At one end of a robot track, a plastic drag chain runs out of its trough, through a notch in the steel end plate, and hangs over the end. It must not scrape on the plate or on the trough's edge. 50 a year.

Datum: the end plate's inner face, x outward; z from the underside of the trough's floor; y from the middle.
- The end plate is 20 mm thick. Its notch is 200 mm wide, with its floor at z = -8 and 8 mm corner radii.
- The plate has two M8 threads at y = ±60, z = -40, open to the inner face. The plate's lower edge is at z = -75.
- The trough's floor is 2 mm thick and ends at x = -1.
- The chain is 150 mm wide and lies on the trough's floor. It is laid down and picked up there all day, with up to about 100 N on the edge.

What the chain needs is a floor that goes on level from the trough and then falls away in a curve. The shoe fills the notch with a 10 mm thick nose, from z = -8 to +2, flush with the trough's floor. Its outer top edge is rounded 8 mm, so the chain bends over a curve and not over a steel corner.

A lip 8 mm thick hangs behind the plate and takes two M8 screws from inside, where the chain can't touch their heads. The lip ends 1 mm under the trough.

The shoe is 160 mm wide: more than the chain, and clear of the notch's corner radii. It is sintered in PA12, which slides well against the chain and is soft enough to wear first. Fifty a year would never repay a mould.

The part in OpenSCAD (millimetres):

```openscad
// Plate shoe.
// It lies in the end plate's notch, with its lip under the trough. Here z is measured
// from the shop's floor: the underside of the trough's floor is at 100.

$fn = 96;

CROSS_TOP = 100;
END_T = 20;
TROUGH_T = 2;
LEG_W = 160;
LEG_HOLES = 120;
LEG_HOLES_Z = 60;
SHOE_LIP = 8;
NOTCH_Z = CROSS_TOP - 8;
CLEAR_8 = 9;  // ISO 273, medium
eps = 0.01;

// A quarter circle, counterclockwise from the angle start.
function quarter(centre, r, start) =
    let (steps = $fn / 4)
    [for (i = [0:steps]) let (a = start + 90 * i / steps) centre + r * [cos(a), sin(a)]];

module profile() {
    low = LEG_HOLES_Z - 14;
    top = CROSS_TOP + TROUGH_T;
    under = CROSS_TOP - 1;
    edge_r = 2;

    polygon(concat(
        [[-SHOE_LIP, low], [0, low], [0, NOTCH_Z], [END_T, NOTCH_Z]],
        quarter([END_T - SHOE_LIP, top - SHOE_LIP], SHOE_LIP, 0),
        quarter([edge_r, top - edge_r], edge_r, 90),
        [[0, under], [-SHOE_LIP, under]]
    ));
}

// At the end plate's two threads: across the track, and up from the shop's floor.
module leg_screws() {
    for (y = [-LEG_HOLES / 2, LEG_HOLES / 2])
        translate([-SHOE_LIP - eps, y, LEG_HOLES_Z])
            rotate([0, 90, 0])
                cylinder(d = CLEAR_8, h = SHOE_LIP + 2 * eps);
}

module plate_shoe() {
    difference() {
        rotate([90, 0, 0])
            linear_extrude(height = LEG_W, center = true)
                profile();
        leg_screws();
    }
}

plate_shoe();
```
